The front end of a backgauge arm is open, and mill scale from the press would fall in on a ball screw and its guides. Close it.

Datum: middle of the arm's underside at its end face, z up.
- The arm is a trough 180 mm wide with side walls 78 high. Its end face has M6 threads, 10.5 deep, at x = ±48, z = 7 and x = ±58, z = 48.
- A sheet cover runs over the arm and ends 3 mm beyond the end face. Its underside is at z = 124.5. Down its middle, a channel 50 wide lies 2.5 lower. At x = ±78 its edges turn down at 45°.

The operator's sheet may knock against the closure. It comes off when the screw is serviced, with the cover left on. It should not rattle against the cover. 400 a year.

A flat laser-cut blank of DC01 closes the end; with no folds it can be drawn off forward while the cover stays on.

It is as wide as the arm and 121.5 mm high, which leaves 0.5 mm under the cover's channel, so the two don't touch and rattle. The upper corners are cut off from z = 107 to follow the cover's bevels. All corners are rounded to 3 mm.

The plate rises 43 mm above the arm's walls with nothing behind it, and a knock from a sheet can land there. I therefore use 3.04 mm sheet and save a stiffening fold. The thickness also fills the cover's overhang, so both end flush.

Four 6.6 mm holes match the arm's threads. An M6 × 12 button screw then enters 9 mm, short of the 10.5 mm thread depth. Paint protects it from rust.

The model, in FreeCAD:

```python
"""Arm end plate."""

import math
import FreeCAD as App
import Part
from FreeCAD import Vector

CLEAR = {4: 4.5, 5: 5.5, 6: 6.6, 8: 9, 10: 11}
THIN = 1.52
STOUT = 3.04
ARM_Z = 270
ARM_HALF = 90
ARM_END_SCREWS = [(s * x, z) for s in (-1, 1) for x, z in ((48, 277), (58, 318))]
ARM_TOP, ARM_COVER_HALF, ARM_BEVEL = 396, 96, 18
CREASE_DEPTH = 2.5
CAP_WAIST = 283
CAP_FOOT = 183
CAP_FOOT_HALF = 50


def symmetric(half):
    """A whole outline from its right half."""
    return [*half, *[(-x, z) for x, z in half[::-1]]]


def arm_section(inset=0.0):
    """The right half of the outline of the cap on the arm's rear end, or of what lies inset within it, from the lower right corner. The cover has the same top and bevels."""
    slope = (ARM_COVER_HALF - CAP_FOOT_HALF) / (CAP_WAIST - CAP_FOOT)
    lean = math.atan(slope)
    eighth = math.tan(math.radians(22.5))
    return [(CAP_FOOT_HALF - inset * math.tan(math.pi / 4 - lean / 2), CAP_FOOT + inset), (ARM_COVER_HALF - inset, CAP_WAIST + inset * math.tan(lean / 2)),
            (ARM_COVER_HALF - inset, ARM_TOP - ARM_BEVEL - inset * eighth), (ARM_COVER_HALF - ARM_BEVEL - inset * eighth, ARM_TOP - inset)]


def make_arm_end_plate():
    shoulder, top = arm_section(THIN + 0.5)[2:]
    outline = symmetric([(ARM_HALF, ARM_Z), (ARM_HALF, shoulder[1]), (top[0], top[1] - CREASE_DEPTH)])
    points = [Vector(x, 0, z - ARM_Z) for x, z in outline]
    plate = Part.Face(Part.makePolygon(points + points[:1])).extrude(Vector(0, STOUT, 0))
    corners = [e for e in plate.Edges if e.BoundBox.YLength > STOUT / 2]
    plate = plate.makeFillet(3, corners)
    holes = [Part.makeCylinder(CLEAR[6] / 2, STOUT + 2, Vector(x, -1, z - ARM_Z), Vector(0, 1, 0)) for x, z in ARM_END_SCREWS]
    return plate.cut(holes)


result = make_arm_end_plate()
Part.show(result)
```
